A charging transmitter for a rail-hung robot stands on a bent arm of 4 mm aluminium strip, 60 mm wide. The arm is too limp alone; two of these parts stiffen it.

Datum: the inside corner between the arm's upright and its shelf.
- The upright rises 233.5 mm to the underside of a top foot, which reaches 56 mm out. Inside bend radii are 5 mm.
- The transmitter weighs 0.23 kg. Its middle is 140 mm out, it is 80 mm across, and its underside is 15 mm above the shelf.
- The docked robot's nose comes to 51 mm from the upright; its floor is 41.5 mm above the shelf.
- Bolts and a supply plug use the middle 40 mm of the arm's width up to 110 mm out, and the middle 45 mm beyond.
- The transmitter may sag 0.2 mm at most.

Needed: 300 a year, for a damp barn with ammonia.

Alone, the strip's second moment is 60 × 4³/12 = 320 mm⁴, and the transmitter would sag about 0.56 mm. Two upright webs make a channel of the strip. With webs 3 mm thick and 25 mm deep it has about 27,500 mm⁴, and bending of the upright then adds only about 0.005 mm.

The part is a flat C of 5052 sheet, which welds well to the arm; laser cutting gives the whole outline. The 25 mm leg leaves 26 mm to the robot's nose. Along the shelf the web tapers from 25 mm to 4 mm and ends 105 mm out, so it stays below both robot and transmitter. The upper limb tapers to 4 mm in the same way.

Chamfers of 6 mm clear the arm's bends. Radii of 12.5 mm ease the inner corners, where the bending turns from one limb into the next.

The part in FreeCAD (millimetres):

```python
"""Dock rib. Two are welded into the arm, and make a channel of it. Lies flat: x along the rail, y the height. The inside corner between the arm's upright and its shelf is at x = -480, y = -41.5"""

import FreeCAD as App
import Part
from FreeCAD import Vector

SHEET, PLATE = 2, 3
PAD = 2
CHARGER_Y = 79
CHARGER_RECESS = 1.5
CHARGER_FACE = CHARGER_RECESS - PAD - SHEET
RAIL_Y = (-480, 2100)
RAIL_Z = 196
HANGER_IN = 70
BUFFER_L = 30
DOCK_T = 4
DOCK_BEND = 5
DOCK_FOOT = 60
DOCK_RIB = 25
DOCK_RIB_SHORT = 35
DOCK_GAP, DOCK_LIFT = 4, 15  # from the transmitter up to the robot's charging face, and from the shelf up to the transmitter
TRANSMITTER = (80, 20)
BOGIE_Y, WHEELBASE = 156, 128
WHEEL_YS = (BOGIE_Y - WHEELBASE / 2, BOGIE_Y + WHEELBASE / 2)
TREAD_R = 53


def inset(span, by):
    return span[0] + by, span[1] - by


HANGER_Y = inset(RAIL_Y, HANGER_IN)
TRAVEL = (HANGER_Y[0] + BUFFER_L + TREAD_R - WHEEL_YS[0], HANGER_Y[1] - BUFFER_L - TREAD_R - WHEEL_YS[1])
DOCK_Y, DOCK_BACK = CHARGER_Y + TRAVEL[0], RAIL_Y[0] - DOCK_T
TRANSMITTER_Z = CHARGER_FACE - DOCK_GAP - TRANSMITTER[1]
DOCK_SHELF = TRANSMITTER_Z - DOCK_LIFT

back, top, heel, toe = RAIL_Y[0], RAIL_Z - DOCK_T, DOCK_BACK + DOCK_FOOT, DOCK_Y - DOCK_RIB_SHORT


def upright_edges(shape, x):
    """The edges through the plate's thickness at x"""
    return [e for e in shape.Edges
            if abs(e.CenterOfMass.x - x) < 0.01 and abs(e.CenterOfMass.z - PLATE / 2) < 0.01]


points = [(heel, top), (back, top), (back, DOCK_SHELF), (toe, DOCK_SHELF), (toe, DOCK_SHELF + DOCK_T), (back + DOCK_RIB, DOCK_SHELF + DOCK_RIB),
          (back + DOCK_RIB, top - DOCK_RIB), (heel, top - DOCK_T)]
outline = Part.makePolygon([Vector(x, y, 0) for x, y in points + points[:1]])
rib = Part.Face(outline).extrude(Vector(0, 0, PLATE))
rib = rib.makeChamfer(DOCK_BEND + 1, upright_edges(rib, back))
rib = rib.makeFillet(DOCK_RIB / 2, upright_edges(rib, back + DOCK_RIB))

result = rib
Part.show(result)
```
